Two of these pieces, welded together, make the four side walls of a box-shaped vacuum chamber 362 mm deep, so 2,000 are needed a year. The outline is 425 × 355 mm with 28 mm outer corners, to suit a back plate of that size and a front flange that centres on the middle of each wall with a 0.15 mm gap; a gasket pushes over the 11 mm that stand ahead of the flange, and reinforcing channels 30 mm wide run front to back outside, centred 80 mm either side of each wall's middle. Aluminium racks, with a contact face 350 mm long and 301 mm high, must lie flat inside the two 355 mm walls to draw heat from plates outside them, while the walls bear 1 bar from outside, solvent vapour and up to 150 °C.

Stainless 304 stands the vapour and welds tight. The channels leave 130 mm of free wall between them. At 3 mm thick, that strip bends at 0.1 × 130² / (2 × 3²) = 94 MPa, against a yield of about 150 at full heat.

Where to split the box matters more. A seam in a 355 mm wall would run under a rack and spoil its contact, so I split the two longer walls at their middle. Each piece is then a U with one whole side wall and two arms 212.5 mm long. The two are identical, and an open U comes off the bending tool freely, which a closed ring would not.

The blank is cut by laser and rolled at two corners to 25 mm inside. That leaves 299 mm of flat wall. The rack's face runs about 1 mm into each corner, where the curve has risen by less than 0.1 mm, and the corner wipes clean. The chamber is polished after welding.

CAD program (build123d, mm):

```python
"""Chamber half. The seams lie in roof and floor, so that the side walls stay flat under racks and heaters."""

from build123d import *

ROOM_W, ROOM_H, ROOM_D, ROOM_R, WALL = 419, 349, 362, 25, 3  # depth and wall
SHELL_W = ROOM_W + 2 * WALL
SHELL_H = ROOM_H + 2 * WALL
CUT = Mode.SUBTRACT
w = SHELL_H
h = SHELL_W
r = ROOM_R + WALL
t = WALL
length = ROOM_D
half = True

with BuildPart() as p:
    with BuildSketch():
        RectangleRounded(w, h, r)
        RectangleRounded(w - 2 * t, h - 2 * t, r - t, mode=CUT)
        if half:
            split(bisect_by=Plane.ZX)
    extrude(amount=length, dir=(0, 0, -1))

result = p.part
```
